This is the main ring of an outer rotor. Heights are from the motor's underside.

A bearing outer race, 120 × 16, lies at h 25 to 41. A clamp ring of radius 68 holds it from below, with twelve M4 on radius 64 from 0°, against a face at h 23.5. A steel core, 136.09 across, stands at h 49.5 to 79.5 and must stay tight to 55 K of warming; it has half a 4 mm key hole at 30°. A cover ring, bore 153.12, seats at h 76. Twelve M4 screws on radius 72, from 15°, tie it and the output flange down; a 2.5 mm dowel at radius 72.25, 90°, clocks them. A skirt, bore 155, seats at h 26.5 with six M3 on radius 73.5, from 0°, and reaches up to h 40.9. A 1 mm flag takes two M3 at h 56, 53.5° and 66.5°. Inside, the stator's end turns reach down to h 46 out to radius 55; keep 3 of air to them, as it insulates. Stay within radius 80. Load: 30 kN down. 500 a year.

I turn it from 6061-T6 and paint the outside black. The push must reach the bearing without crossing a screw, so a solid shoulder lies on the race from radius 55.8 to 59.4: 30,000 / 1,303 = 23 MPa.

Over the race the shelf slopes from radius 60, h 45.5, down to radius 55.5, h 43, to clear the end turns. It misses the 3 of air: their edge at radius 55, h 46, is (2.5 × 0.5 + 4.5 × 3) / 5.15 = 2.9 from the slope. SHOULDER_LIP must go from 2 to 1.5, which gives (3 × 0.5 + 4.5 × 3.5) / 5.41 = 3.2; the shoulder stays 4.5 thick at its root.

The bearing seat is 119.97, slightly tight when cold, because aluminium outgrows the race. The core's bore is 136.00. The shrink of 0.09 lasts for 0.09 / (136 × 12 × 10⁻⁶) = 55 K, and a half hole, 10 deep, takes a key as well. An undercut of 0.4 at the ledge lets the core lie flat.

The tie screws pass up through the wall, 8.5 thick round the core. Their heads sink to h 35.5. The dowel hole is reamed in the middle of the wall.

Outside, the ring narrows from radius 80 to a waist of 76.5. Flag and M3 button heads then reach only 79.2, inside the body's own radius.

CAD program (CadQuery, mm):

```python
"""Middle ring."""

from math import cos, dist, radians, sin, tan
import cadquery as cq

FIT = 0.02  # the waist is turned so much under its nominal radius; the cover ring's bore leaves 0.08 in all, since the core swells this ring
LEAD = 0.6  # lead-in of bores and spigots; it clears the radius in the mating corner
EDGE = 0.3  # broken edges and hole mouths
RELIEF_W, RELIEF_D = 1.5, 0.4  # undercut at the shoulders that laminations lie on
PITCH = {2: 0.4, 2.5: 0.45, 3: 0.5, 4: 0.7, 5: 0.8, 6: 1}
CLEARANCE = {2: 2.4, 2.5: 2.9, 3: 3.4, 4: 4.5, 5: 5.5, 6: 6.6, 8: 9}
DRILL_POINT = 140
DOWN = (0, 0, -1)
BODY_R = 80
WAIST_R = 76.5
WAIST_BOTTOM = 44.5
SHOULDER_H = 42
SKIRT_TOP = 41
BEARING_OUT = 60
BEARING_W = 16
WARM_FIT = 0.015
OUTER_SEAT_R = BEARING_OUT - WARM_FIT
OUTER_SHOULDER_R = 55.5
BEARING_BOTTOM = 25
BEARING_TOP = BEARING_BOTTOM + BEARING_W
OUTER_CLAMP_R = 68
# holes on a circle: r, count, start; the first at the angle start
OUTER_SCREWS = (64, 12, 0)
CORE_BOTTOM = 49.5
CORE_R = 68
KEY_D = 4
KEY_L = 10
KEY_ANGLE = 30
BOSS_BOTTOM, RING_BOTTOM, RING_R, RING_TOP, RING_SHELF, SHOULDER_LIP, CORE_LEDGE_R = 23.5, 26.5, 77.5, 76, 45.5, 2, 64
TIE_SCREWS, TIE_SEAT = (72, 12, 15), 35.5
RING_DOWEL_D, RING_DOWEL_ANGLE = 2.5, 90  # it only clocks the rings; the tie screws carry the torque
RING_DOWEL_R = (CORE_R + WAIST_R) / 2  # in the middle of the wall, 1.5 diameters from each edge
SKIRT_PLAY = 0.1
SKIRT_SCREWS = (73.5, 6, 0)
FLAG_ANGLE = 60
FLAG_SCREW_H = 56
FLAG_HOLE_ANGLE = 6.5


def polar(r, angle, z=0):
    return (r * cos(radians(angle)), r * sin(radians(angle)), z)


def chamfered(corners):
    """A closed outline from corners (r, h) or (r, h, chamfer)."""
    points = []
    for k, corner in enumerate(corners):
        here = corner[:2]
        if len(corner) == 2:
            points.append(here)
            continue
        for other in (corners[k - 1][:2], corners[(k + 1) % len(corners)][:2]):
            share = corner[2] / dist(here, other)
            points.append(tuple(a + (b - a) * share for a, b in zip(here, other)))
    return points


def turned(points):
    """A turned piece from its outline beside the z axis."""
    return cq.Workplane("XZ").polyline(points).close().revolve(360, (0, 0, 0), (0, 1, 0))


def hole_shape(d, depth, drill_d, drill_depth):
    """One blind hole as a solid, going up from z = 0."""
    r = d / 2
    tip = drill_depth + drill_d / 2 / tan(radians(DRILL_POINT / 2))
    return turned([
        (0, 0), (r + EDGE, 0), (r, EDGE), (r, depth),
        (drill_d / 2, depth), (drill_d / 2, drill_depth), (0, tip),
    ]).val()


def tapped(d, depth):
    return hole_shape(d, depth, d - PITCH[d], depth + 1.6 * PITCH[d])


def reamed(d, depth):
    return hole_shape(d, depth, d - 0.2, depth + 0.8)


def ring(pattern, z, hole):
    """The hole repeated on a circle at height z."""
    r, count, start = pattern
    return (
        cq.Workplane("XY", origin=(0, 0, z))
        .polarArray(r, start, 360, count)
        .eachpoint(lambda loc: hole.moved(loc), True)
    )


MIDDLE_SECTION = [
    (OUTER_SEAT_R, BOSS_BOTTOM, LEAD), (OUTER_CLAMP_R, BOSS_BOTTOM, EDGE), (OUTER_CLAMP_R, RING_BOTTOM), (RING_R - SKIRT_PLAY, RING_BOTTOM, LEAD),
    (RING_R - SKIRT_PLAY, SKIRT_TOP), (BODY_R, SKIRT_TOP), (BODY_R, SHOULDER_H), (WAIST_R - FIT, WAIST_BOTTOM), (WAIST_R - FIT, RING_TOP, LEAD),
    (CORE_R, RING_TOP, LEAD), (CORE_R, CORE_BOTTOM), (CORE_LEDGE_R, CORE_BOTTOM, EDGE), (CORE_LEDGE_R, RING_SHELF), (BEARING_OUT, RING_SHELF),
    (OUTER_SHOULDER_R, BEARING_TOP + SHOULDER_LIP), (OUTER_SHOULDER_R, BEARING_TOP, EDGE), (OUTER_SEAT_R, BEARING_TOP),
]
FLAG_SCREW_ANGLES = (FLAG_ANGLE - FLAG_HOLE_ANGLE, FLAG_ANGLE + FLAG_HOLE_ANGLE)

relief = (
    cq.Workplane("XZ")
    .moveTo(CORE_R, CORE_BOTTOM)
    .rect(RELIEF_D, RELIEF_W, centered=False)
    .revolve(360, (0, 0, 0), (0, 1, 0))
)
# half of the hole for the core's key
key = cq.Workplane("XY", origin=polar(CORE_R, KEY_ANGLE, RING_TOP)).circle(KEY_D / 2).extrude(-KEY_L)

middle = turned(chamfered(MIDDLE_SECTION)).cut(relief).cut(key)

# clamp screws and skirt screws
middle = middle.cut(ring(OUTER_SCREWS, BOSS_BOTTOM, tapped(4, 8)))
middle = middle.cut(ring(SKIRT_SCREWS, RING_BOTTOM, tapped(3, 6)))

# tie screws, with their heads sunk from below
tie_r, tie_count, tie_start = TIE_SCREWS
middle = (
    middle.copyWorkplane(cq.Workplane(cq.Plane((0, 0, RING_BOTTOM), (1, 0, 0), DOWN)))
    .polarArray(tie_r, tie_start, 360, tie_count)
    .cboreHole(CLEARANCE[4], 7.5, TIE_SEAT - RING_BOTTOM)
)

# ring dowel
dowel_plane = cq.Plane(polar(RING_DOWEL_R, RING_DOWEL_ANGLE, RING_TOP), (1, 0, 0), DOWN)
middle = middle.cut(cq.Workplane(obj=reamed(RING_DOWEL_D, 7).moved(dowel_plane.location)))

# flag screws
for angle in FLAG_SCREW_ANGLES:
    flag_plane = cq.Plane(polar(WAIST_R, angle, FLAG_SCREW_H), (0, 0, 1), polar(-1, angle))
    middle = middle.cut(cq.Workplane(obj=tapped(3, 6).moved(flag_plane.location)))

result = middle
```
